Damp room air at up to 80 % humidity must be kept out of a chamber held at 30 to 50 %, through a door that is opened 15 times a day, by a seal between the door's flat acrylic pane and the cabinet's flat front frame. The shut faces are 3.6 mm apart; from the pane's middle, the pane reaches 152 mm to each side and 252.5 mm up and down, the chamber's opening reaches 143 mm to each side, 236.5 mm up and 233.5 mm down, and the washers of two handle screws reach 144 mm to one side. Hinges and latches hold the door only at its sides, 153.5 mm above and below the middle, and can take 70 N from the seal in all; 1,000 seals are needed a year.

Little force is available, so the seal is soft closed-cell EPDM sponge, which also keeps damp air from passing through it. It is die-cut in one piece from 6 mm sheet, so the ring has no joint that could leak. The sheet is self-adhesive on one face, which sticks the ring to the pane.

In the 3.6 mm gap the sponge is squeezed by 40 %. The ring is 4.5 mm wide and covers 304 × 485 − 295 × 476 = 7,020 mm². A sponge of 7 kPa, rated at a quarter squeeze, would push back with 49 N at that squeeze. At 40 % it would push harder: in proportion, with 49 × 40 / 25 = 79 N, 9 N more than the hinges and latches can take. The door's bow would ease this a little, but sponge also stiffens as it is squeezed. So a softer sponge is chosen, by its push at 40 %: at most 9 kPa, which gives 7,020 mm² × 9 kPa = 63 N, 7 N less than the hinges and latches can take. As sponge is usually rated at a quarter squeeze, a sample of the sheet is to be pressed to 40 % before the order; whether the shut door then stays within 70 N is to be tested.

Its sides run flush with the pane's edges, 3.5 mm clear of the handle's washers. Top and bottom lie 10 mm inside the pane's edges, close to the chamber's opening. There they press nearer to the hinges and latches and bow the door less. In the middle of these two runs an estimated quarter of squeeze remains, which is to be tested.

The model, in CadQuery:

```python
"""Gasket."""

import cadquery as cq

FRAME_W = 312
DOOR_H = 513
PANE = (FRAME_W - 8, DOOR_H - 8)
GASKET = (PANE[0], PANE[1] - 20)  # top and bottom run close to the chamber's opening, where they bend the door least
GASKET_W, GASKET_T = 4.5, 6  # closed-cell EPDM sponge, ASTM D1056 2A0, at most 9 kPa at 40 % squeeze, one face self-adhesive, drawn free: squeezed up to 40 % at the sides, 25 % where the door bows

opening = (
    cq.Workplane("XY")
    .rect(GASKET[0] - 2 * GASKET_W, GASKET[1] - 2 * GASKET_W)
    .extrude(GASKET_T)
    .edges("|Z")
    .fillet(2)
)

gasket = (
    cq.Workplane("XY")
    .rect(*GASKET)
    .extrude(GASKET_T)
    .edges("|Z")
    .fillet(5)
    .cut(opening)
)

result = gasket
```
